Fix and seal an electrical terminal in its well, 600 times a year. Heights are from the well's floor.

- Well: round, 9.5 mm across and 5.5 deep, in clear acrylic that solvents craze.
- On its floor lies a loose hexagon nut, brass, 7.9 mm across flats and 2.8 thick, with a 0.25 mm wire soldered to one flat.
- A plug is screwed down on the nut. Its round collar, 6.4 mm across, reaches from 2.8 to 4.8.
- The wire leaves in a PTFE sleeve through a 1.6 mm hole, either in the well's side, centred at 1.4, or in its floor.
- The nut must not turn at 0.3 N m, lift at 15 N or tilt at 850 N mm.
- The plug must stay renewable without disturbing the wire.
- Buffer splashes must not reach the solder or come through the hole.

To grip the nut and shut the wire's hole at once, the free space is filled in place with clear epoxy. It must be solvent-free, to spare the acrylic, and thixotropic, so that it does not run away down the hole.

The resin is poured to 4 mm. That puts 1.2 mm over the nut, which holds it down, and covers solder and side hole. Epoxy does not stick to PTFE, so the wire's sleeve must end at the hole's mouth: the resin then closes round bare wire, and no buffer creeps along the sleeve to the solder. The resin stops 0.8 mm below the collar's top. The plug is waxed first, so the resin leaves a plain 6.4 mm opening round the collar and the plug can be unscrewed.

The nut's flats key it against turning. The bond to the well's wall is π x 9.5 x 4 = 119 mm², so 0.3 N m gives 300/(119 x 4.75) = 0.5 MPa, and a pull of 15 N gives 0.13 MPa. Both are small for epoxy on clean acrylic. The tilt gives 850/(π x 4.75² x 4) = 3 MPa, to be tested.

CAD program (FreeCAD, mm):

```python
"""Potting. Keys the nut by its flats, holds it down, and keeps buffer off the solder and the thread."""

import math

import FreeCAD as App
import Part
from FreeCAD import Vector

WELL_D = 9.5
NUT_AF, NUT_H = 7.9, 2.8  # ASME B18.6.3 machine screw nut
POTTING_H = 4  # clear resin over the nut and the lead's hole
COLLAR_D = 6.4


def make_nut():
    corner_r = NUT_AF / 2 / math.cos(math.radians(30))
    corners = [
        Vector(corner_r * math.cos(math.radians(a)), corner_r * math.sin(math.radians(a)), 0)
        for a in range(0, 360, 60)
    ]
    hexagon = Part.Face(Part.makePolygon(corners + corners[:1]))
    return hexagon.extrude(Vector(0, 0, NUT_H))


resin = Part.makeCylinder(WELL_D / 2, POTTING_H)
resin = resin.cut(Part.makeCylinder(COLLAR_D / 2, POTTING_H))
resin = resin.cut(make_nut())

result = resin.removeSplitter()
Part.show(result)
```
